A scanner motor reads its angle by light, and this part closes the dark space behind its circuit board and holds the lamp. Datum: board face, z rearward, +x toward the lamp leads' pads.

- On the board: photocells and wires within Ø9.7; a vane Ø8 turns on the axis up to z = 2.05.
- Lamp: on the axis, boss Ø1.8 x 0.8 facing forward with its tip at z = 3.6; body 2 x 2.2 x 1.3 behind; legs span 7.2.
- Its two 0.3 mm leads end on pads at x = 7.3, y = ±0.6, in a sleeve Ø1.2 on the way.
- Three M1.6 x 10 screws, heads Ø2.4 x 0.55, radius 6.8 from 70°, need 2.7 of thread beyond z = −1.65.
- Two Ø1 dowels, radius 6.8, at 105° and 285°, stand 2.05 high.
- A rear cover takes three M1.6 x 3 screws, radius 6.8 from 20°.
- Outside: up to Ø17. 6,000 a year.

It's a round part with a chamber at each end, so I turn it from 6061-T6 and mill the holes. Black anodising soaks up stray visible light, though less of the lamp's infrared.

The length adds up from the lamp: a chamber 3.6 mm deep and Ø10 for cells and vane, a 0.8 mm wall for the lamp's boss, and a pocket 2.2 deep and Ø8 for its body and legs, 6.6 mm in all. The boss sits in a 1.85 mm hole.

The leads run along a groove in the rear face and down a 1.25 mm duct, which takes the sleeve, to a window 3.2 mm high over their pads. The window starts 6.1 mm from the axis, so 1.1 mm of metal still keeps its light out of the chamber.

The long screws' heads sit 1 mm deep, under the cover. From there a 10 mm screw reaches z = −4.4, which gives the thread asked for. The dowel holes are 2.3 deep, so the pins never hold the cap off the board.

The model, in CadQuery:

```python
"""Cap. The dark chamber of the sensor in front, the LED's pocket behind. The window and the duct lie along +x."""

import cadquery as cq

CLAMP_D, CLAMP_PLAY = 17, 0.04  # the cap's outside is turned 0.04 under Ø17
LEAD_IN, BREAK = 0.3, 0.1
BODY_D = CLAMP_D - CLAMP_PLAY
M16 = 1.6
M16_CLEAR = 1.8
CAP_SCREW_R = 6.8
CAP_SCREW_ANGLE = 80
DOWEL_HOLE = 1.05
DOWEL_R = 6.8
DOWEL_ANGLE = 115
DOWEL_DEPTH = 2.3
CAP_L = 6.6
CHAMBER_D, CHAMBER_DEPTH, POCKET_D, POCKET_DEPTH = 10, 3.6, 8, 2.2
SINK_D, SINK_DEPTH = 2.6, 1
LED_HOLE = 1.85
WINDOW_ANGLE, WINDOW_W, WINDOW_L, WINDOW_FROM, WINDOW_CORNER = 10, 2.4, 3.2, 6.1, 1  # the notch in which the LED's leads are soldered
DUCT_D, DUCT_R, GROOVE_W, GROOVE_DEPTH = 1.25, 7.1, 1.5, 1.4
COVER_SCREW_R = 6.8
COVER_SCREW_ANGLE = 30
COVER_SCREW_TAPPED = 2.9

rim, floor = BODY_D / 2, CAP_L - POCKET_DEPTH
body = (
    cq.Workplane("XZ")
    .polyline([
        (CHAMBER_D / 2, 0), (rim - BREAK, 0), (rim, BREAK), (rim, CAP_L - BREAK), (rim - BREAK, CAP_L), (POCKET_D / 2 + LEAD_IN, CAP_L),
        (POCKET_D / 2, CAP_L - LEAD_IN), (POCKET_D / 2, floor), (LED_HOLE / 2 + BREAK, floor), (LED_HOLE / 2, floor - BREAK),
        (LED_HOLE / 2, CHAMBER_DEPTH), (CHAMBER_D / 2, CHAMBER_DEPTH),
    ])
    .close()
    .revolve(360, (0, 0, 0), (0, 1, 0))
)
window = (
    cq.Workplane("XY", origin=(WINDOW_FROM, 0, 0))
    .box(BODY_D, WINDOW_W, WINDOW_L, centered=(False, True, False))
    .edges("|Z").fillet(WINDOW_CORNER)
)
dowel_holes = (
    cq.Workplane("XY")
    .polarArray(DOWEL_R, DOWEL_ANGLE - WINDOW_ANGLE, 360, 2)
    .circle(DOWEL_HOLE / 2)
    .extrude(DOWEL_DEPTH)
)
cap = (
    body.cut(window)
    .copyWorkplane(cq.Workplane("XY", origin=(0, 0, CAP_L)))
    .pushPoints([(DUCT_R / 2, 0)])
    .slot2D(DUCT_R + GROOVE_W, GROOVE_W)
    .cutBlind(-GROOVE_DEPTH)
    .pushPoints([(DUCT_R, 0)])
    .hole(DUCT_D)
    .polarArray(CAP_SCREW_R, CAP_SCREW_ANGLE - WINDOW_ANGLE, 360, 3)
    .cboreHole(M16_CLEAR, SINK_D, SINK_DEPTH)
    .polarArray(COVER_SCREW_R, COVER_SCREW_ANGLE - WINDOW_ANGLE, 360, 3)
    .hole(M16, COVER_SCREW_TAPPED)
    .cut(dowel_holes)
)

result = cap
```
